Below the diaphragm of an air regulator sits a plate that pushes the valve's pin down and lets excess outlet air escape upward when it lifts off the pin. Heights are from the diaphragm's underside.

- Diaphragm: 1.2 mm thick, hole 15.6 mm. A half-round bead at 18.8 mm diameter hangs 0.8 mm below it; bead and web together must be squeezed to 1.6 mm.
- Steel spring plate: from 1.2 to 2.7 mm, hole 14.1 mm. The three are joined for good, with a bench press.
- Spring on that plate: bore 17.5 mm, wire 5 mm, to be centred.
- Pin: 4 mm, ball-ended, its tip at -0.83 mm; about 50 N.
- The housing's deck is at -5 mm and must stop the plate after 2.5 mm. With no air supplied, it then carries up to 1,163 N from the spring.
- 60,000 a year, in oily air.

Acetal can be moulded to a smooth seat and its own stud can be formed over hot, so one piece replaces a plate, a seat and a rivet.

The pin's ball meets a 90° cone, 5 mm wide at the mouth, on a circle of 2.8 mm. A 1.5 mm hole above it opens into the hollow stud and the spring's room.

The plate is 28 mm across and 2 mm thick, with a recess 0.4 mm deep for the bead. A step on the hub holds the spring plate at 1.2 mm, so staking can't crush the rubber. The 14 mm stud is spread to a head 17 mm across and 2.5 mm high, which also centres the spring.

Eight pads, 0.5 mm high, meet the deck after 2.5 mm. They lie under the spring's wire: 1,163 N over about 100 mm² is 12 MPa. The load reaches them mainly through the hub's step, since the rubber round it gives way. If the step takes it all, 1,163 N over 35 mm² is 33 MPa, about half of acetal's yield strength of 65 MPa.

The part in CadQuery (millimetres):

```python
"""Relief seat. The diaphragm's lower plate. Its hollow stud is staked over the spring plate, to a head that centres the main spring."""

import cadquery as cq

MAIN_WIRE = 5
MAIN_D = 27.5
SPRING_HUB_D = MAIN_D - 2 * MAIN_WIRE - 0.5  # the staked head centres the main spring, with 0.5 mm of play
WEB_T = 1.2
BEAD_GAP = 1.6
INNER_BEAD_R = 9.4
DIAPHRAGM_HOLE = 15.6
PLATE_T = 1.5
STUD_D = 14
STUD_BORE = 10.4
RELIEF_D, RELIEF_T, RELIEF_HUB, RELIEF_MOUTH, RELIEF_BORE, STAKE_H = 28, 2, 2.5, 5, 1.5, 2.5


def section(*corners):
    """A closed outline from corners (radius, height); a third number rounds that corner."""
    points = [corner[:2] for corner in corners]
    outline = cq.Sketch().polygon(points + points[:1])
    for x, y, radius in (corner for corner in corners if len(corner) == 3):
        outline = outline.reset().vertices(cq.selectors.NearestToPointSelector((x, y, 0))).fillet(radius)
    return outline.reset()


staked = True

stud, hollow, hub, rim, bore = STUD_D / 2, STUD_BORE / 2, DIAPHRAGM_HOLE / 2, SPRING_HUB_D / 2, RELIEF_BORE / 2
grip, gland = WEB_T + PLATE_T, WEB_T - BEAD_GAP
proud = STAKE_H * (rim**2 - hollow**2) / (stud**2 - hollow**2)
head = [(stud, grip), (rim, grip), (rim, grip + STAKE_H, 0.4), (hollow, grip + STAKE_H)] if staked else [(stud - 0.02, grip + proud), (hollow + 0.02, grip + proud)]
profile = section((RELIEF_MOUTH / 2, -RELIEF_HUB), (4, -RELIEF_HUB), (4.5, -RELIEF_T, 0.5), (RELIEF_D / 2, -RELIEF_T), (RELIEF_D / 2 - 0.03, 0, 0.8),
                  (INNER_BEAD_R + 2, 0), (INNER_BEAD_R + 1.6, gland), (hub, gland), (hub, WEB_T), (stud + 0.04, WEB_T), *head,
                  (hollow - 0.1, 0.4, 0.8), (bore, 0.4), (bore, RELIEF_MOUTH / 2 - bore - RELIEF_HUB))
seat = cq.Workplane("XZ").placeSketch(profile).revolve(360, (0, 0, 0), (0, 1, 0))

# pads carry the main spring when the supply is off
pads = cq.Sketch().parray(10.5, 0, 360, 8).rect(5, 3).reset().vertices().fillet(0.8).reset()
seat = seat.union(
    cq.Workplane("XY", origin=(0, 0, -RELIEF_T)).placeSketch(pads).extrude(RELIEF_T - RELIEF_HUB, taper=5)
)

result = seat
```
